A survey drone's nose comes off so that its batteries can slide out. This part ends the nose and carries it on the hull. Measure from the nose's axis at the seam.

The nose is two bonded skins, 1.1 mm thick, 208 mm wide and 202 mm high outside. From the hull's face stand four shoulder studs, 79 mm to each side, 80 mm above and 76 mm below the axis. Their shanks are 5 x 6 mm, their heads 9 mm across. An M4 screw comes up through the belly, 11 mm behind the seam and 84 mm below the axis. A 12 mm connector passes 40 mm left and 74 mm below.

Payload rails, 12 mm angles with heels 67 mm out and tops 38 mm below the axis, end here. A shelf 136 mm wide slides in through the part; the lens of its camera, 60 mm across, hangs to 79 mm below the axis. It must also stop the battery floor, 156 mm wide, 53 to 56 mm below. The loaded nose weighs about 6 kg, centred 250 mm ahead, at 3 g. Thirty a year.

The ring combines a curved lap, keyholes and ledges, so I sinter it from PA12. A 1.5 mm flange, 20 mm long overall with the face, bonds into the skins. The face is 5.8 mm thick, which leaves 0.2 mm under the studs' heads.

At 3 g the nose pulls with 177 N x 0.25 m = 44 N m. Over the 156 mm between the studs' rows that is about 140 N on each upper stud, so the face stays solid in a 22 mm circle round each stud, but for its keyhole. The entries of the upper two break out into the opening, by a gap of about 4 mm. The lip inboard of each slot, 8 mm wide, then takes half the pull at most 4 mm from its root: 70 N x 4 mm / (8 x 5.8² / 6 mm³) = 6 MPa, which is little for PA12 at about 45 MPa.

Each keyhole has a 9.6 mm entry and a 5.3 mm slot above it. The nose is offered up high and drops 8 mm, enough for the shank to leave the entry. A tongue, 14 mm wide and 11.5 mm high, reaches 18 mm into the hull; the belly screw pulls down on its insert and keeps the nose hooked. The connector passes through the opening, whose lower edge has a notch 5 mm deep for the same travel.

The opening is 168 x 172 mm for the payload. The tongue's top stands in it 72.5 mm below the axis, 6.5 mm too high for the lens, so the shelf is lifted 10 mm on its way through and let down on its rails once the lens is past. Two lugs reach in to stop the battery floor, and ledges carry the rails.

The part in build123d (millimetres):

```python
"""Nose ring."""

import math
from bisect import bisect
from itertools import accumulate
from build123d import *

DRAFT = 1.2  # of the hull's sides, from their widest line
NOSE_Y, NOSE_Z, DROOP = -300, 290, 3.5
HULL_ROWS = [
    (-887, 3, -5, 5, 0, 2.2, 2.6), (-873, 10, -9, 26, 0, 2.2, 3.2), (-850, 19, -13, 49, 0, 2.3, 4), (-820, 29, -17, 62, 0, 2.5, 4.6),
    (-720, 53, -32, 77, 0, 2.8, 5.4), (-600, 74, -49, 88, 0, 3, 6), (-470, 89, -66, 95, 0, 3.3, 6), (-270, 100, -85, 100, 0, 3.8, 6),
    (0, 104, -98, 104, 0, 4.5, 6), (200, 103, -102, 104, 0, 4.5, 6), (440, 98, -99, 88, 0, 4, 6), (580, 91, -95, 74, 0, 3.5, 5.4),
    (710, 77, -82, 56, -5, 3, 3.6), (810, 55, -67, 36, -13, 2.6, 3), (865, 39, -58, 22, -18, 2.3, 2.4), (895, 29, -53, 9, -22, 2.1, 2.1)]
NOSE_WALL = 1.1
HULL = Pos(0, NOSE_Y, NOSE_Z) * Rot(DROOP, 0, 0)
OVER = Rot(180, 0, 0)
FORWARD = Rot(90, 0, 0)
INSERTS = {3: 5, 4: 8}  # heat-set inserts: length by thread, in a hole of d + 1
PLUG_D = 12
FLOOR_Z = 234
FLOOR_W = 156
MOUTH = (84, -84, 88, 42)  # half width, bottom, top and corner of the way from nose to hull
NOSE_STUDS, NOSE_PLUG, RING_T, RING_L = ((79, 80), (79, -76)), (40, -74), 5.8, 20
STUD_D = 5
STUD_HEAD = (9, 4)
NOSE_DROP = 8
TONGUE = (14, 18, 11.5)
NOSE_LOCK_Y = 11
RAIL = (12, 2)
RAIL_X = 67
RAIL_Z = -38


def flip(place):
    """The same place on the other side of the aircraft, for a mirrored piece or one that is symmetric about its own YZ plane."""
    plane, other = Plane(place), lambda v: Vector(-v.X, v.Y, v.Z)
    return Plane(other(plane.origin), -other(plane.x_dir), other(plane.z_dir)).location


def both(*places):
    """Left places, then the right ones."""
    return [*places, *map(flip, places)]


def block(x0, x1, y0, y1, z0, z1):
    return Solid.make_box(x1 - x0, y1 - y0, z1 - z0, Plane((x0, y0, z0)))


def rod(place, d, z0, z1):
    """A cylinder along the z of a place."""
    return Solid.make_cylinder(d / 2, z1 - z0, Plane(place * Pos(0, 0, z0)))


def prism(sketch, z0, z1):
    return Solid.extrude(Pos(0, 0, z0) * sketch.face(), (0, 0, z1 - z0))


def pocket(x0, x1, y0, y1, r, z0, z1):
    """A block whose upright edges are rounded."""
    with BuildSketch() as plan:
        with Locations(((x0 + x1) / 2, (y0 + y1) / 2)):
            RectangleRounded(x1 - x0, y1 - y0, r)
    return prism(plan.sketch, z0, z1)


def window(half, z0, z1, r, y0, y1):
    """A rounded opening through a frame that stands across the hull."""
    return Rot(90, 0, 0) * pocket(-half, half, z0, z1, r, -y1, -y0)


def row_at(rows, at):
    """The row at any place, on curves that pass through the given rows and never overshoot them."""
    rates = [[(v - u) / (b[0] - a[0]) for u, v in zip(a, b)] for a, b in zip(rows, rows[1:])]
    slopes = [rates[0], *([2 * p * q / (p + q) if p * q > 0 else 0 for p, q in zip(a, b)] for a, b in zip(rates, rates[1:])), rates[-1]]
    k = min(max(bisect([r[0] for r in rows], at) - 1, 0), len(rows) - 2)
    h = rows[k + 1][0] - rows[k][0]
    t = (at - rows[k][0]) / h
    return [(1 + 2 * t) * (1 - t) ** 2 * a + t * (1 - t) ** 2 * h * p + t * t * (3 - 2 * t) * b + t * t * (t - 1) * h * q
            for a, b, p, q in zip(rows[k], rows[k + 1], slopes[k], slopes[k + 1])]


def stations(rows, start, end, step):
    """Places for a loft's sections, closer together where the sizes change quickly."""
    fine = [row_at(rows, start + (end - start) * k / 200) for k in range(201)]
    run = [0, *accumulate(math.hypot((b[0] - a[0]) / 4, max(abs(v - u) for u, v in zip(a[1:4], b[1:4]))) for a, b in zip(fine, fine[1:]))]
    count = max(round(run[-1] / step), 1)
    ends = (0.2, 0.55, 1.5) if count > 3 else ()  # more of them at each end keep the loft from waving there
    marks = [(bisect(run, s := run[-1] * k / count) - 1, s) for k in sorted([*range(1, count), *ends, *(count - k for k in ends)])]
    return [start, *(fine[i][0] + (end - start) / 200 * (s - run[i]) / (run[i + 1] - run[i]) for i, s in marks), end]


def curve(points):
    return Edge.make_spline([Vector(p) for p in points], parameters=list(range(len(points))))


def outline(*runs):
    """A closed wire: a spline through each run of points, and a line across each gap between two runs."""
    edges = []
    for run, following in zip(runs, (*runs[1:], runs[0])):
        edges += [curve(run)] if len(run) > 1 else []
        if (Vector(run[-1]) - Vector(following[0])).length > 1e-6:
            edges.append(Edge.make_line(run[-1], following[0]))
    return Wire(edges)


def arch(half, high, n, count, lean=0.0):
    """Points of half a superellipse, from +half over high to -half. n: 2 an ellipse, 6 nearly square."""
    points = []
    for k in range(count + 1):
        c, s = math.cos(math.pi * k / count), math.sin(math.pi * k / count) * (0 < k < count)
        r = (abs(c) ** n + s ** n) ** (-1 / n)
        points.append(((half - lean * abs(high) * r * s) * r * c, high * r * s))
    return points


def inset_row(rows, y, inset):
    """A hull row, drawn in by a wall."""
    row, a, b = row_at(rows, y), row_at(rows, y - 0.5), row_at(rows, y + 0.5)
    return [y, *(row[i] - sign * inset * math.hypot(1, b[i] - a[i]) for i, sign in ((1, 1), (2, -1), (3, 1))), *row[4:]]


def shell_arch(rows, y, inset, side, count):
    _, half, bottom, top, mid, above, below = inset_row(rows, y, inset)
    high, n = (top - mid, above) if side > 0 else (bottom - mid, below)
    return [(x, y, mid + z) for x, z in arch(half, high, n, count, math.tan(math.radians(DRAFT)))]


def hull(y0, y1, inset=0.0):
    """The whole hull between two stations, or the room that a wall leaves in it."""
    return Solid.make_loft([outline(shell_arch(HULL_ROWS, y, inset, 1, 20), shell_arch(HULL_ROWS, y, inset, -1, 20)[::-1]) for y in stations(HULL_ROWS, y0, y1, 8)])


NOSE_SEATS = both(*(HULL * Pos(x, 0, z) * FORWARD for x, z in NOSE_STUDS))
NOSE_LOCK = HULL * Pos(0, NOSE_LOCK_Y, MOUTH[1]) * OVER
NOSE_PLUG_PLACE = HULL * Pos(NOSE_PLUG[0], 0, NOSE_PLUG[1]) * FORWARD


def insert_hole(place, d):
    return rod(place, d + 1, -INSERTS[d] - 2.5, 0.01)


def holes(places, d, z0, z1):
    return [rod(place, d, z0, z1) for place in places]


def sides(*solids):
    return [*solids, *(s.mirror(Plane.YZ) for s in solids)]


NOSE_INSET = NOSE_WALL + 0.1


def rail_seats(y0, y1):
    """Ledges under the two rails' top legs."""
    leg, wall = RAIL
    ledge = block(RAIL_X - leg, 110, y0, y1, RAIL_Z - leg - 4, RAIL_Z - wall - 0.1)
    return sides(ledge.cut(block(RAIL_X - wall - 0.2, RAIL_X + 0.2, y0 - 1, y1 + 1, RAIL_Z - leg - 0.2, 0)))


def keyway(place, d):
    """The way that something on the hull's face takes through the ring as the nose drops."""
    with BuildSketch() as slot:
        with Locations((0, -NOSE_DROP / 2)):
            SlotCenterToCenter(NOSE_DROP, d, rotation=90)
    return place * prism(slot.sketch, -1, RING_T + 1)


half, low, high, corner = MOUTH
into, (wide, long, thick) = HULL.inverse(), TONGUE
studs = [into * p for p in NOSE_SEATS]
with BuildPart() as ring:
    add(hull(-RING_L, 0, NOSE_INSET))
    room = hull(-RING_L - 1, -RING_T, NOSE_INSET + 1.5).fuse(window(half, low, high, corner, -RING_T - 1, 1))
    lugs = sides(block(FLOOR_W / 2 - 16, 110, -RING_T, 2, FLOOR_Z - NOSE_Z - 5, FLOOR_Z - NOSE_Z + 7))  # they shut the battery floor in
    add(room.cut(*rail_seats(-RING_L - 2, -1), *lugs, *holes(studs, 22, -2, RING_T), block(-wide / 2, wide / 2, -RING_T - 6, 2, -110, low + thick)), mode=Mode.SUBTRACT)
    add(block(-wide / 2, wide / 2, -1, long, low, low + thick))
    add([*(keyway(p, STUD_D + 0.3) for p in studs), *holes([p * Pos(0, -NOSE_DROP, 0) for p in studs], STUD_HEAD[0] + 0.6, -1, RING_T + 1),
         keyway(into * NOSE_PLUG_PLACE, PLUG_D + 2), insert_hole(into * NOSE_LOCK, 4)], mode=Mode.SUBTRACT)

result = ring.part
```
